- Holds the battery pack of an indoor service robot on its steel floor plate, together with a strap that runs lengthwise over the pack.
- Pack: 170 x 76 x 72 mm, 2.5 kg, with a plastic skin and 3 mm corner radii.
- Two foam pads, 130 x 30 x 3 mm, lie under it, 40 mm apart between centres.
- Datum: the pack's centre on the plate. The plate has two tapped M4 holes on the long axis, at +100 and -100 mm.
- The strap's feet are 30 mm wide, have 4.5 mm holes over those threads and end 109 mm from the centre. The strap itself holds the pack's ends and top.
- The plate ends 46 mm behind the long axis.
- Loads: 6 N in a hard stop; allow 75 N sideways for a knock.
- Dry interior. 150 needed yearly.

The strap already holds the pack's ends and top, so this part only has to stop it sliding sideways and give the pads a floor. A shallow channel does that: 2 mm steel, laser-cut, with two bends and zinc plating.

The inside width is 77 mm, which leaves 1 mm of play on the 76 mm pack. The lips end 18 mm above the plate. With 2 mm of floor and 3 mm of foam under the pack, they overlap its side by 13 mm, enough to clear its rounded edge. At 140 mm long, a lip that takes 75 N at its top sees about 13 MPa.

The floor runs on into a 30 mm wide ear at each end, 218 mm over both, with 4.5 mm holes 200 mm apart. The strap's feet lie on these ears, so two screws clamp strap and cradle together. The lips' corners are rounded to 4 mm to spare the pack's skin.

The part in build123d (millimetres):

```python
"""Battery cradle."""

from build123d import *

CLEAR = {3: 3.4, 4: 4.5, 5: 5.5, 6: 6.6, 8: 9}  # clearance holes
FROM_FRONT = Plane.XZ  # sketches on it are drawn in x and z, and extrude toward -y, along the pack's long axis


def bent(points, t):
    """The section of a sheet t thick along a centre line, with an inside radius of t in each bend."""
    with BuildSketch(mode=Mode.PRIVATE) as section:
        with BuildLine():
            FilletPolyline(*points, radius=1.5 * t)
        trace(line_width=t)
    return section.sketch.face()


BATTERY = (170, 76, 72)
CRADLE_T, CRADLE_L, CRADLE_LIP, STRAP_W, STRAP_L, STRAP_PITCH = 2, 140, 18, 30, 218, 200
CRADLE_SECTION = [(s * (BATTERY[1] + 1 + CRADLE_T) / 2, z) for s, z in ((-1, CRADLE_LIP), (-1, CRADLE_T / 2), (1, CRADLE_T / 2), (1, CRADLE_LIP))]

with BuildPart() as cradle:
    extrude(FROM_FRONT * bent(CRADLE_SECTION, CRADLE_T), CRADLE_L / 2, both=True)
    fillet(cradle.edges().filter_by(Axis.X).group_by(Axis.Z)[-1], 4)
    with BuildSketch():  # ears under the strap's feet
        RectangleRounded(STRAP_W, STRAP_L, 4)
        with GridLocations(0, STRAP_PITCH, 1, 2):
            Circle(CLEAR[4] / 2, mode=Mode.SUBTRACT)
    extrude(amount=CRADLE_T)

result = cradle.part
```
